- Drives a robot's wrist: two like pulleys, 120 apart, one on the motor and one on the reducer's input. 800 a year.
- Belt: HTD 3M, 330 long, 6 wide. It must not run off, in either direction.
- Shafts: 8 across, with a parallel key 3 x 3 x 6 that stands 1.2 out of the shaft.
- Torque 0.32 N m, 0.96 at the peak, reversing all the time; up to 5,200 rpm.
- Room along the shaft: 11, between a fixed flange and a cover.
- The pulleys go on over the shaft's end and come off for service.
- Sealed from oil mist, but with belt dust.

Belt and centres fix the teeth: (330 - 2 x 120) / 3 = 30. At the pitch radius of 14.3 the peak torque is a belt force of only 67 N, so aluminium is strong enough and keeps the inertia low. I turn the blank from 6061, mill true HTD grooves and hard anodise it against wear.

The pulley is 8.5 wide, with a single flange 31 across and 1 thick. The two of a pair face opposite ways and guide the belt between them, so one part serves both ends and the belt slips on from the open side. Behind the flange 7.5 remains for the 6 mm belt.

Reversing torque would work a set screw loose, so the key drives. Its straight 3 mm carries 240 N on 1.2 of height, about 67 MPa. Two M3 set screws, tapped in grooves 96° apart, only stop the pulley from sliding; one bears on the key.

CAD program (build123d, mm):

```python
"""Wrist pulley."""

import math
from collections import namedtuple
from build123d import *

Z = Vector(0, 0, 1)
LEAD_IN = 0.5
COARSE = {3: 0.5, 4: 0.7, 5: 0.8, 6: 1, 8: 1.25, 10: 1.5}
PITCH = {**COARSE, 10: 1}  # of tapped holes; only M3 is used here
Motor = namedtuple("Motor", "watts torque holds frame corner flange_t stator brake_d brake encoder_d encoder pilot pcd screw shaft_d shaft grams")
M100 = Motor(100, 0.32, 0.32, 40, 53, 5, 48, 35, 20, 33, 22, 30, 46, 3, 8, 29, (290, 80, 130, 50))
Hollow = namedtuple("Hollow", "size ratio rated peak flange_d flange_t pilot spigot length pcd count out_pcd out_count screw thread shaft_d bore shaft tip race cam seal grams")
H32 = Hollow(32, 80, 153, 395, 142, 26, 115, 6, 38, 132, 12, 100, 16, 5, 12, 45, 36, 37, 30, (3, 10, 22), (41, 20), (120, 2), (1750, 1750, 750))
H20 = Hollow(20, 80, 34, 74, 90, 18, 75, 5, 25, 84, 12, 62, 16, 3, 7, 30, 21, 21.5, 30, (1.5, 7, 15), (25.5, 14), (77, 1), (520, 600, 260))
Tooth = namedtuple("Tooth", "pitch line groove_r depth flank tip belt_t")  # HTD grooves: a round bottom, flared flanks and rounded tips
HTD3 = Tooth(3, 0.38, 0.95, 1.25, 10, 0.3, 1.2)
Pulley = namedtuple("Pulley", "tooth teeth width flange_d flange_t bore screw screw_length belt")
P30 = Pulley(HTD3, 30, 8.5, 31, 1, M100.shaft_d, 3, 6, 6)
Key = namedtuple("Key", "width height depth length")
KEYS = {8: Key(3, 3, 1.8, 6), 14: Key(5, 5, 3, 12), 19: Key(6, 6, 3.5, 14), H20.shaft_d: Key(3, 3, 1.8, 6), H32.shaft_d: Key(5, 3, 1.9, 14)}
KEY_HEADROOM = 0.2


def outline(circles, inset=0.0, least=1.0):
    """A face bounded by arcs on circles (x, y, r), taken counter-clockwise, and the tangents between them. A negative r is a hollow."""
    normals = []
    for (x0, y0, r0), (x1, y1, r1) in zip(circles, circles[1:] + circles[:1]):
        turn = math.atan2(y1 - y0, x1 - x0) - math.acos((r0 - r1) / math.hypot(x1 - x0, y1 - y0))
        normals.append(Vector(math.cos(turn), math.sin(turn)))
    arcs = []
    for (x, y, r), before, after in zip(circles, normals[-1:] + normals, normals):
        centre, radius = Vector(x, y), r - inset
        if r * radius <= 0 or abs(radius) < least:
            kept = math.copysign(least, r)
            centre, radius = centre + (before + after) * ((radius - kept) / (1 + before.dot(after))), kept
        start, end = math.atan2(before.Y, before.X), math.atan2(after.Y, after.X)
        middle = start + ((end - start) % math.tau if r > 0 else -((start - end) % math.tau)) / 2
        arcs.append([centre + way * radius for way in (before, Vector(math.cos(middle), math.sin(middle)), after)])
    edges = []
    for arc, following in zip(arcs, arcs[1:] + arcs[:1]):
        edges += [Edge.make_three_point_arc(*arc), Edge.make_line(arc[2], following[0])]
    return Face(Wire(edges))


def half_section(profile, plane=Plane.XY):
    """The face of (radius, height) points that is revolved about the plane's z."""
    return Face(Wire.make_polygon([plane.from_local_coords((r, 0, z)) for r, z in profile]))


def turned(profile, plane=Plane.XY):
    return Solid.revolve(half_section(profile, plane), 360, Axis(plane.origin, plane.z_dir))


def rod(d, plane, low, high):
    return Solid.make_cylinder(d / 2, high - low, plane.offset(low))


def block(x0, x1, y0, y1, z0, z1):
    return Solid.make_box(abs(x1 - x0), abs(y1 - y0), abs(z1 - z0), Plane((min(x0, x1), min(y0, y1), min(z0, z1))))


def polar(r, angle, x=0, y=0):
    return x + r * math.cos(math.radians(angle)), y + r * math.sin(math.radians(angle))


Holes = namedtuple("Holes", "name kind d depth points out through above cored", defaults=(False, 0, 0))


def hole_profile(row):
    r, depth = row.d / 2, row.depth
    if row.kind == "seat":
        return [(0, row.above), *([(r + LEAD_IN, row.above)] if row.above else []), (r + LEAD_IN, 0), (r, -LEAD_IN), (r, -depth), (0, -depth)]
    if row.through or row.kind == "relief":
        return [(0, row.above), (r, row.above), (r, -depth - row.through), (0, -depth - row.through)]
    core, spare = {"tap": (r - PITCH.get(row.d, 0) / 2, 2 * PITCH.get(row.d, 0)), "ream": (r - 0.1, 1), "drill": (r, 0)}[row.kind]
    return [(0, row.above), (r, row.above), (r, -depth), *([(core, -depth), (core, -depth - spare)] if spare else []), (0, -depth - spare - 0.6 * core)]


def drill(*rows):
    """Cuts rows of holes into the part being built: the large bores one by one, the small holes together."""
    small = []
    for row in rows:
        tools = [turned(hole_profile(row), Plane(point, z_dir=row.out)) for point in row.points]
        if row.kind in ("seat", "relief"):
            add(tools, mode=Mode.SUBTRACT)
        else:
            small += tools
    if small:
        add(small, mode=Mode.SUBTRACT)


def table(*rows):
    return {row.name: row for row in rows}


def key_top(d):
    return d / 2 - KEYS[d].depth + KEYS[d].height


def hub_keyway(d, low, high):
    return block(0, key_top(d) + KEY_HEADROOM, -KEYS[d].width / 2, KEYS[d].width / 2, low, high)


def tip_r(p):
    return round(p.teeth * p.tooth.pitch / math.tau - p.tooth.line, 2)


def groove_centre(p):
    return tip_r(p) - p.tooth.depth + p.tooth.groove_r


def groove_flank(p):
    """One side of the groove on +x: the two ends of its straight flank, and the end and the centre of its tip radius."""
    t, centre = p.tooth, Vector(groove_centre(p), 0)
    along, across_flank = Vector(*polar(1, t.flank)), Vector(*polar(1, t.flank + 90))
    foot = centre + across_flank * (t.groove_r + t.tip)
    tip_centre = foot + along * (math.sqrt((tip_r(p) - t.tip) ** 2 - foot.dot(across_flank) ** 2) - foot.dot(along))
    return centre + across_flank * t.groove_r, tip_centre - across_flank * t.tip, tip_centre.normalized() * tip_r(p), tip_centre


def toothed_rim(p):
    tip = groove_flank(p)[-1]
    groove = [(Vector(tip.X, -tip.Y), p.tooth.tip), (Vector(groove_centre(p), 0), -p.tooth.groove_r), (tip, p.tooth.tip)]
    return outline([(*tuple(centre.rotate(Axis.Z, 360 * k / p.teeth))[:2], r) for k in range(p.teeth) for centre, r in groove], least=0)


def pulley_profile(p):
    return [(p.bore / 2 + 0.4, 0), (p.flange_d / 2, 0), (p.flange_d / 2, p.flange_t), (tip_r(p), p.flange_t), (tip_r(p), p.width), (p.bore / 2 + 0.4, p.width),
            (p.bore / 2, p.width - 0.4), (p.bore / 2, 0.4)]


def pulley_holes(p):
    """Two set screws, each in a groove, about a quarter turn apart; the first bears on the key. They only keep the pulley from sliding."""
    ways = [Vector(*polar(1, 360 * groove / p.teeth)) for groove in (0, math.ceil(p.teeth / 4))]
    return table(*[Holes(f"set screw thread {k + 1}", "tap", p.screw, tip_r(p) - p.bore / 2, [way * tip_r(p) + Z * p.width / 2], way, True) for k, way in enumerate(ways)])


p = P30

with BuildPart() as part:
    add(rod(p.flange_d, Plane.XY, 0, p.flange_t))
    extrude(Plane.XY.offset(p.flange_t) * toothed_rim(p), p.width - p.flange_t, dir=Z)
    revolve(half_section([(0, 0), (0, p.width), *pulley_profile(p)[-3:], pulley_profile(p)[0]]), Axis.Z, mode=Mode.SUBTRACT)
    add(hub_keyway(p.bore, 0, p.width), mode=Mode.SUBTRACT)
    drill(*pulley_holes(p).values())

result = part.part
```
